Two spray nozzles hang side by side under one motor pod of a drone, and this piece carries both. From the pod's underside down, a 14.2 mm socket takes its top between 12 and 44 mm, with an M3 cross bolt at 24 mm, square to the line of the nozzles; the nozzles stand 146 mm to either side, each with a clamp socket 14 mm across and 14 mm deep whose mouth is 186 mm down, and an 8 mm hose comes straight down into each from above. The two hoses part at a tee that hangs on them, 122 mm down and 43 mm from the socket's axis; an eye near it should take a cable tie. A nozzle weighs 40 g and landings reach 3 g, so the load is slight, but everything is wet with chemicals and exposed to sun; make 4,000 a year.

A welded or screwed cross of tubes would need fittings at three joints. One injection moulding in PA6-GF30 does it all and can't corrode.

It's a column that widens from 15 x 17 mm below the socket to 18 x 28 mm at the fork, and a bar that tapers from 19 mm deep in the middle to 14 mm at the ends, where the bending dies out. Both are shells with 2.2 mm walls, open below, so the core draws straight down and the walls cool evenly. A lug on the column, 101 mm down, has a 4 mm eye for the tee's cable tie.

The top is a round pin that tapers from 14 to 13.3 mm for draft; the cross bolt holds it and sets its direction. At the ends, two spigots fit the nozzles. They're parallel, 13.96 mm across, because a clamp would creep off a cone, and slides in the mould form them. A hole through each, 8.6 mm at its narrowest, lets the hose pass down into the nozzle.

The model, in CadQuery:

```python
"""Y stalk."""

import math
import cadquery as cq

DRAFT = 0.6  # of mouldings
M3_CLOSE = 3.2
HOSE_D = 8
MOUNT_L = 44
MOUNT_SCREW = -24
STALK_D = 14
STALK_FROM = -12
Y_SPAN, Y_FORK, Y_END, Y_SPIGOT, Y_WALL = 146, -158, -172, 14, 2.2
Y_END_DEPTH, Y_LUG = 14, (-15, -101)  # the lug's eye: x, z


def rise(run, angle=DRAFT):
    return run * math.tan(math.radians(angle))


def both_sides(half):
    """A closed outline from its half with a positive first coordinate."""
    return [*half, *((-u, v) for u, v in reversed(half) if u)]


def rod(d, start, end, d_end):
    """An upright cone on the stalk's axis, between two heights."""
    return cq.Solid.makeCone(d / 2, d_end / 2, end - start, cq.Vector(0, 0, start))


def boss(d, at, foot, tip, draft=DRAFT, angle=360):
    """A drafted upright post, d across at its tip."""
    run = abs(tip - foot)
    return cq.Solid.makeCone(d / 2 + rise(run, draft), d / 2, run, cq.Vector(*at, foot), cq.Vector(0, 0, tip - foot), angle)


def y_stalk_form(wall):
    """The Y stalk's outside, or with a wall the room in it, which is open below."""
    def column(z, x, y):
        section = cq.Sketch().rect(2 * (x - wall), 2 * (y - wall)).vertices().fillet(3.5 - wall)
        return section.moved(cq.Location(cq.Vector(0, 0, z)))

    def bar(y, top, depth, half):
        points = both_sides([(half - wall + 0.05 * wall, top - depth - wall), (half - wall - 0.6, top - wall - 1.5 + wall / 2), (half - wall - 2 + wall / 2, top - wall)])
        return cq.Wire.makePolygon([cq.Vector(x, y, z) for x, z in points], close=True)

    arms = cq.Solid.makeLoft([bar(-Y_SPAN, Y_END, Y_END_DEPTH, 8.4), bar(0, Y_FORK, 19, 10), bar(Y_SPAN, Y_END, Y_END_DEPTH, 8.4)], True)
    return (
        cq.Workplane("XY")
        .placeSketch(column(-MOUNT_L - wall, 7.5, 8.5), column(Y_FORK - 8, 9, 14))
        .loft(ruled=True)
        .union(cq.Workplane(obj=arms))
    )


foot = Y_END - Y_END_DEPTH
x, z = Y_LUG

lug = (
    cq.Workplane("XY", origin=((x - 4.5 - 6.5) / 2, 0, z))
    .placeSketch(cq.Sketch().rect(-6.5 - (x - 4.5), 9).vertices().fillet(3.5))
    .extrude(3, taper=2)
)

stalk = (
    y_stalk_form(0)
    .union(cq.Workplane(obj=rod(STALK_D, -MOUNT_L, STALK_FROM, STALK_D - 0.7)))
    .union(lug)
    .cut(cq.Workplane(obj=boss(4, (x, 0), z + 3, z, 2)))
    .cut(y_stalk_form(Y_WALL))
    .cut(cq.Workplane(obj=rod(5.6, -MOUNT_L - Y_WALL, STALK_FROM - Y_WALL, 4.8)))
    .cut(cq.Workplane("YZ", origin=(0, 0, MOUNT_SCREW)).circle(M3_CLOSE / 2).extrude(STALK_D, both=True))
)

block = (
    cq.Workplane("XY", origin=(0, Y_SPAN + (1 - 7.3) / 2, Y_END - 1.5))
    .rect(14.4, 7.3 + 1)
    .extrude(1.5 - Y_END_DEPTH, taper=1)
)
round_end = cq.Workplane(obj=boss(17.2, (0, Y_SPAN), foot, Y_END, draft=1, angle=180))  # the bar's round end
spigot = cq.Workplane("XY", origin=(0, Y_SPAN, foot)).circle((STALK_D - 0.04) / 2).extrude(-Y_SPIGOT)  # parallel, for the nozzle's 14 mm clamp socket
hose = cq.Workplane(obj=boss(HOSE_D + 0.6, (0, Y_SPAN), foot - Y_SPIGOT, foot))
entry = cq.Workplane(obj=boss(HOSE_D + 1.6, (0, Y_SPAN), Y_END + 1, foot, draft=2))

for part in (block, round_end, spigot):
    stalk = stalk.union(part).union(part.mirror("XZ"))
for hole in (hose, entry):
    stalk = stalk.cut(hole).cut(hole.mirror("XZ"))

result = stalk
```
